Along each side of a conveyor runs a hollow guard rail that holds sensors, cables and a signal lamp. Your piece is its removable outer shell; 200 are needed a year.

Origin at the middle of the rail's inner face; x lengthwise, y outward, z up. The rail is 120 high and 30 deep. A fixed back plate, 2 thick and 115.4 high, stands at y = 0 to 2. Plastic end caps start at x = ±240. Their arms reach in behind the shell up to y = 28, with M3 inserts at x = ±220, z = ±15. The lamp sits inside at z = -2, behind a diffuser 410 long and 22 high. The diffuser is glued to the shell's inner face and carries the lamp, whose lead has a plug. Its amber light must be seen from the side.

People will lean on the top edge, which is 870 mm above the floor. Technicians take the shell off to reach the sensors.

A laser-cut sheet of 2 mm 5052 with two bends makes a channel 479.4 mm long, which closes the rail at top, bottom and outside in one piece. It is powder-coated. The end caps stand 480 mm apart, and the coat adds some 0.15 mm to the length, so a shell of the full 480 mm would jam there. This one ends 0.3 mm short of each cap, which leaves some 0.2 mm of play at each end once it is coated.

The flanges reach in to y = 0 and lap over the back plate with 0.3 mm of play. When someone leans on the top, the flange comes to rest on the plate's edge, so the bend doesn't carry the load alone.

Four countersunk M3 screws go into the caps' inserts. With them out, the shell pulls straight off sideways. The lamp comes with it, and its lead is then unplugged.

The light leaves through a row of slots 4 mm wide: ten on each side, slanted 45 degrees away from the middle, and two level bars between them. Narrow slots keep the face stiff and fingers out. The row ends at x = ±200, short of the screws.

The model, in CadQuery:

```python
"""Rail cover."""

import cadquery as cq

PANEL_T = 2
SLOT_L, SLOT_W, SLOT_PITCH = 20, 4, 17  # slanted slots for the light
HATCH_FIRST = 39
BARS = ((54, 5), (36, -5))  # two level slots amid a hatched row: length, height from its middle
RAIL_T = 30
RAIL_END = 240  # the end caps start here
SEAM = 0.3  # play at each end cap, before coating
RAIL_H = 120
RAIL_SCREW_X, RAIL_SCREW_Z, RAIL_SLOTS, RAIL_SLOT_Z = 220, 15, 10, -2
BOTH = (-1, 1)
CLEAR = 3.4  # M3
SINK = 6.5  # DIN 965 heads with their rims


def hatch(count, z):
    """Slots that lean away from two level bars."""
    return [(s * (HATCH_FIRST + k * SLOT_PITCH), z, SLOT_L, 45 * s) for s in BOTH for k in range(count)] + [(0, z + dz, length, 0) for length, dz in BARS]


length = 2 * (RAIL_END - SEAM)

# bent sheet; the inside radius is one thickness
inside = (
    cq.Workplane("XY")
    .box(length, RAIL_T - PANEL_T, RAIL_H - 2 * PANEL_T, centered=(True, False, True))
    .edges("|X and >Y")
    .fillet(PANEL_T)
)
cover = (
    cq.Workplane("XY")
    .box(length, RAIL_T, RAIL_H, centered=(True, False, True))
    .edges("|X and >Y")
    .fillet(2 * PANEL_T)
    .cut(inside)
)

slots = cq.Workplane("XZ", origin=(0, RAIL_T, 0))
for x, z, slot_length, angle in hatch(RAIL_SLOTS, RAIL_SLOT_Z):
    slots = slots.pushPoints([(x, z)]).slot2D(slot_length, SLOT_W, angle)
cover = cover.cut(slots.extrude(PANEL_T))

cover = (
    cover.copyWorkplane(cq.Workplane("ZX", origin=(0, RAIL_T, 0)))
    .rect(2 * RAIL_SCREW_Z, 2 * RAIL_SCREW_X, forConstruction=True)
    .vertices()
    .cskHole(CLEAR, SINK, 90, depth=PANEL_T)
)

result = cover
```
